A bench instrument's front, 320 mm wide and 155 mm high, needs an edging. This part is its horizontal side, used at top and bottom: 1,000 a year. Depths are from the front face, insets from the outer edge.

- It retains a loose front panel 1.5 mm thick, whose face is 4 mm deep and whose edge is 4 mm in.
- It rests on a steel plate 16.3 mm deep. The plate is 1.2 mm thick and has 3.4 mm holes 6 mm in, 142.5 mm either side of the middle, for M3 x 6 screws from behind.
- It hides the front edge of the case sheet, up to 1.2 mm thick, which starts 12.2 mm deep and lies flush with the outside.
- It meets upright sides at both corners, without sharp points.
- At least 135 mm of the front's height stays visible between the two rails.
- People lift the 5 kg instrument by it: allow 50 N.
- It is seen, touched and wiped with alcohol.

Everything this edging does is the same along its length, so I put it all into one extruded section in 6063 aluminium. Milling the groove and steps into bar would cost far more time at 1,000 a year.

The groove is 1.8 mm wide for the 1.5 mm panel and covers 4 mm of its edge. The section reaches 8 mm in at the front, which leaves 139 mm visible between the rails. At the back, a rebate 1.8 mm deep takes the edge of the case sheet.

The sole is 5 mm thick. An M3 x 6 screw has 4.8 mm left after the plate, so it engages nearly the whole sole. A hand at the front edge lifts 16.3 mm ahead of the plate, and the screws sit only about 4 mm from the edge of the sole that it tips on. So 50 N pulls them with 50 x 16.3 / 4, about 200 N, or 100 N each. That is slight for these threads, which hold over 2 kN.

The ends are sawn at 45 degrees to meet the uprights, and the outer corners are milled to 3 mm radius. Holes are drilled and tapped in a jig, then the rail is painted with its threads plugged.

The model, in build123d:

```python
"""Frame rail, lying on its sole: z = 0 is its back, 16.3 mm deep, and the front face is up. The outer edge is at y = 0."""

from build123d import *

WIDTH = 320
CORNER_R = 3
CHASSIS_T = 1.2
PANEL_T = 1.5
STEP_Y, PANEL_Y, SEAM_Y = 2, 4, 12
PANEL_BACK = PANEL_Y + PANEL_T
SOCKET_POST = 12
SUB_BACK = PANEL_BACK + SOCKET_POST
SUB_Y = SUB_BACK - CHASSIS_T
RIM_W, FRAME_W, RIM_R, SECTION_R, MITRE = 4.5, 8, 0.8, 0.4, 45
FRAME_WALL, REBATE, GROOVE_Y, LIP_Y, SOLE_Y, SOLE_W, ROOT_R = 3, 1.8, 3.7, 7.5, 11.3, 10.5, 1.2
FRAME_SCREW_IN, FRAME_SCREW_END = 6, 17.5
ON = (Align.CENTER, Align.CENTER, Align.MIN)


def grid(place, *pattern):
    return [place * spot for spot in GridLocations(*pattern)]


def pair(place, span):
    return grid(place, span, 0, 2, 1)


def frame_screws(length):
    return pair(Pos(0, FRAME_SCREW_IN), length - 2 * FRAME_SCREW_END)


def frame_section():
    """Corners as (in from the outside, depth). A groove takes the panel, the sole the screws, and a rebate the case sheet."""
    face = [(0, 0), (RIM_W, 0), (RIM_W, STEP_Y), (FRAME_W, STEP_Y)]
    groove = [(FRAME_W, GROOVE_Y), (FRAME_WALL, GROOVE_Y), (FRAME_WALL, PANEL_BACK), (FRAME_W, PANEL_BACK), (FRAME_W, LIP_Y)]
    roots = [(FRAME_WALL, LIP_Y), (FRAME_WALL, SOLE_Y)]
    sole = [(SOLE_W, SOLE_Y), (SOLE_W, SUB_Y), (REBATE, SUB_Y), (REBATE, SEAM_Y), (0, SEAM_Y)]
    with BuildSketch() as profile:
        Polygon(*[(inset, SUB_Y - depth) for inset, depth in reversed(face + groove + roots + sole)], align=None)
        for spots, radius in ((face[:1], RIM_R), (roots, ROOT_R), (groove[1:] + sole[:-1], SECTION_R)):
            fillet([profile.vertices().sort_by_distance((inset, SUB_Y - depth))[0] for inset, depth in spots], radius)
    return profile.sketch


length = WIDTH

with BuildPart() as bar:
    with BuildSketch(Plane.YZ):
        add(frame_section())
    extrude(amount=length / 2 + 1, both=True)
    with BuildSketch():
        RectangleRounded(length, 2 * SOLE_W, CORNER_R, align=(Align.CENTER, Align.MIN))
        Trapezoid(length, 2 * SOLE_W, MITRE, align=(Align.CENTER, Align.MIN), mode=Mode.INTERSECT)
    extrude(amount=SUB_Y, mode=Mode.INTERSECT)
    with Locations(*frame_screws(length)):
        Cylinder(1.5, SUB_Y - SOLE_Y, align=ON, mode=Mode.SUBTRACT)  # M3

result = bar.part
```
